Design the drum of a turret's scanning head; 20 a year. It turns 180 degrees on two greased rests, 6 to 17 mm before and 13 to 16 mm behind its axis. A hand may press it down with 50 N.

Datum: underside, on the axis, looking to −y.

- Servo horn: turns the drum with up to 0.18 N m and must stop it lifting. Hub 7.2 mm; arm 1.5 mm thick, 18 mm long, tapering from 5.3 to 3.2 mm, underside at z 2.1. Allow 0.5 mm of float. It is fitted from above.
- Lead: stands still 11 mm off the axis and rises into the drum, 46 to 226 degrees round from +x as the drum turns. Its plug is 12.4 x 5 mm. Tie it inside.
- Bezel: glued in front, round-ended spigot 54.6 x 27.6 mm centred at z 29.5, back hollowed to 26.5 mm radius. Its sensor's screws, at x −8.25, z 9 and x 8.25, z 50, are driven from behind.
- Lid: spigot 47.6 mm across, 4 mm deep, notched 3.4 mm wide at −x, with a radial screw at the back 3 mm below its seat.

The bezel's hollow back sets the outside at 53 mm, and the lid's spigot sets the bore at 48 mm. That leaves a 2.5 mm wall. I print the drum upright in PLA, in fine layers and with light infill, since the servo has to swing it.

The 3 mm floor lies on the rests and takes the press. A boss on it, 4.8 mm high, holds the horn in a pocket whose bed is at z 1.6, 0.5 mm under the arm. The horn's hub centres the drum, and its arm holds the bed down. At stall the arm's tip pushes with about 180 / 18 = 10 N.

The lead must stay still while the floor turns round it, so the floor has an arc slot 7 mm wide over 186 degrees. The plug passes it too. A lug on the wall takes the tie.

The wall is 62 mm high. It has the bezel's window in front, two 4.8 mm driver holes behind, a rib that clocks the lid, the lid's screw hole and a slit for prying.

The model, in CadQuery:

```python
"""Head shell."""

import math
import cadquery as cq

PLAY = 0.2  # a side, where printed pieces are pushed together
GLUE = 0.15  # a side, in glued tenons
LEAD_IN = 0.5
WALL = 1.6
CLEAR = 2.4
SERVO_L = 22.8
SERVO_W = 12.2
SERVO_WINDOW = (SERVO_L + 0.5, SERVO_W + 0.5)
HORN_HUB_D = 7.2
HORN_REACH = 18
HORN_ROOT_W = 5.3
HORN_TIP_W = 3.2
SONAR_HOLES = [(x, y) for y in (-20.5, 20.5) for x in (-8.25, 8.25)]  # its corner holes, drilled out for the screws
TIE_W = 2.5
TIE_T = 1
TIE_SLOT = (TIE_T + 1, TIE_W + 1)
SLEEVE_D = 5
SERVO_SHIFT = 6.5
RAIL_FRONT = SERVO_WINDOW[1] / 2 + SERVO_SHIFT
RISER_AT = (-4, RAIL_FRONT - SLEEVE_D / 2)
HEAD_TURN = 60
HEAD_D = 53
HEAD_H = 65
LID_T = 3
HEAD_BEVEL = 1
HEAD_WALL, HEAD_FLOOR, HORN_BED, HORN_BOSS_H, HEAD_HORN_TURN = 2.5, 3, 1.6, 4.8, -10
BEZEL_Z = 29.5
BEZEL_W = 32
BEZEL_L = 59
BEZEL_SPIGOT = 2.2
LID_SPIGOT = (2, 4)
LID_SCREW_DOWN = 3
LID_KEY, LID_KEY_TURN = (2, 3), 180  # the rib that clocks the lid
PRY_SLIT, PRY_TURN = (8, 0.8), -43
LEAD_SLOT_W, LEAD_SLOT_SPARE = 7, 3  # the arc in the floor that passes round the lead, and its plug
LUG_TURN, LUG_Z, LUG_POST, LUG_W = 35, 42, 3, 5  # the lead is tied to this lug inside the head
LUG_R = HEAD_D / 2 - HEAD_WALL - TIE_SLOT[0] - LUG_POST
BEZEL_SCREWS, DRIVER_HOLE = SONAR_HOLES[::3], 4.8
SERVO_TURN, HEAD_PAST = 180, 5
HEAD_RANGE = [HEAD_PAST - SERVO_TURN, HEAD_PAST]


def horn_outline(root_play=0, tip_play=0):
    """The horn's hub and arm along x, or with play its pocket, which is longer than the arm."""
    root, tip, end = HORN_ROOT_W / 2 + root_play, HORN_TIP_W / 2 + tip_play, HORN_REACH - HORN_TIP_W / 2 + root_play
    return (
        cq.Sketch()
        .segment((end, tip), (0, root))
        .segment((0, root), (0, -root))
        .segment((0, -root), (end, -tip))
        .arc((end, -tip), (end + tip, 0), (end, tip))
        .assemble()
        .circle(HORN_HUB_D / 2 + root_play)
        .clean()
    )


def horn_pocket(root_play, depth):
    """The room that a horn slides into, from its mouth at z = 0 down."""
    mouth = horn_outline(root_play + LEAD_IN, PLAY + LEAD_IN)
    outline = horn_outline(root_play, PLAY)
    lead_in = cq.Workplane().placeSketch(mouth, outline.moved(cq.Location(cq.Vector(0, 0, -LEAD_IN)))).loft(ruled=True)
    return lead_in.union(cq.Workplane().placeSketch(outline).extrude(-depth))


def polar(radius, turn):
    """The point at a radius and an angle in degrees."""
    return radius * math.cos(math.radians(turn)), radius * math.sin(math.radians(turn))


def turned(body, turn):
    """The body turned about the head's axis."""
    return body.rotate((0, 0, 0), (0, 0, 1), turn)


rim, inside = HEAD_H - LID_T, HEAD_D / 2 - HEAD_WALL
slot_from = math.degrees(math.atan2(RISER_AT[1], RISER_AT[0])) - HEAD_TURN - HEAD_RANGE[1] - LEAD_SLOT_SPARE

shell = cq.Workplane().circle(HEAD_D / 2).extrude(rim).faces("<Z").edges().chamfer(HEAD_BEVEL)
shell = shell.cut(cq.Workplane(origin=(0, 0, HEAD_FLOOR)).circle(inside).extrude(rim))

boss = cq.Workplane().placeSketch(horn_outline(HEAD_WALL, HEAD_WALL)).extrude(HORN_BOSS_H)
shell = shell.union(turned(boss, HEAD_HORN_TURN))
# the horn goes in from above; its hub centres the head, and its arm keeps it from lifting
pocket = horn_pocket(PLAY, HORN_BOSS_H - HORN_BED).translate((0, 0, HORN_BOSS_H))
shell = shell.cut(turned(pocket, HEAD_HORN_TURN))
shell = shell.cut(cq.Workplane().circle(HORN_HUB_D / 2 + PLAY).extrude(rim))

# the lead's slot
slot_to = slot_from + SERVO_TURN + 2 * LEAD_SLOT_SPARE
slot_mid = (slot_from + slot_to) / 2
slot_in, slot_out = (math.hypot(*RISER_AT) + side * LEAD_SLOT_W / 2 for side in (-1, 1))
lead_slot = (
    cq.Workplane()
    .moveTo(*polar(slot_out, slot_from))
    .threePointArc(polar(slot_out, slot_mid), polar(slot_out, slot_to))
    .tangentArcPoint(polar(slot_in, slot_to), relative=False)
    .threePointArc(polar(slot_in, slot_mid), polar(slot_in, slot_from))
    .tangentArcPoint(polar(slot_out, slot_from), relative=False)
    .close()
    .extrude(HEAD_FLOOR)
)
shell = shell.cut(lead_slot)

# the lug for the lead's tie
low, high, wall = LUG_Z - TIE_SLOT[1] / 2, LUG_Z + TIE_SLOT[1] / 2 + WALL, inside + LEAD_IN
lug = (
    cq.Workplane("XZ")
    .polyline([(LUG_R, low), (wall, low + LUG_R - wall), (wall, high), (LUG_R, high)])
    .close()
    .extrude(LUG_W / 2, both=True)
    .cut(
        cq.Workplane(origin=(LUG_R + LUG_POST, 0, LUG_Z)).box(
            TIE_SLOT[0] + LEAD_IN, LUG_W, TIE_SLOT[1], centered=(False, True, True)
        )
    )
)
shell = shell.union(turned(lug, LUG_TURN))

# the rib that clocks the lid
top, face = rim - LEAD_IN, inside - LID_KEY[0]
key = (
    cq.Workplane("XZ")
    .polyline([(face, top - LID_SPIGOT[1]), (wall, top - LID_SPIGOT[1] + face - wall), (wall, top), (face, top)])
    .close()
    .extrude(LID_KEY[1] / 2, both=True)
)
shell = shell.union(turned(key, LID_KEY_TURN))

# the window for the bezel
window = (
    cq.Workplane("XZ", origin=(0, -HEAD_D / 3, BEZEL_Z))
    .slot2D(BEZEL_L - 2 * (BEZEL_SPIGOT - GLUE), BEZEL_W - 2 * (BEZEL_SPIGOT - GLUE), 90)
    .extrude(HEAD_D)
)
shell = shell.cut(window)

# the back: a driver's way to the rangefinder, and the lid's screw
back = cq.Workplane("XZ", origin=(0, HEAD_D / 3, 0))
driver_ways = back.pushPoints([(x, BEZEL_Z + y) for x, y in BEZEL_SCREWS]).circle(DRIVER_HOLE / 2).extrude(-HEAD_D)
shell = shell.cut(driver_ways)
lid_screw = cq.Workplane("XZ", origin=(0, HEAD_D / 3, rim - LID_SCREW_DOWN)).circle(CLEAR / 2).extrude(-HEAD_D)
shell = shell.cut(lid_screw)

pry_slit = cq.Workplane(origin=(0, -HEAD_D / 2, rim - PRY_SLIT[1])).box(
    PRY_SLIT[0], 3 * HEAD_WALL, PRY_SLIT[1], centered=(True, True, False)
)
shell = shell.cut(turned(pry_slit, PRY_TURN))

result = shell
```
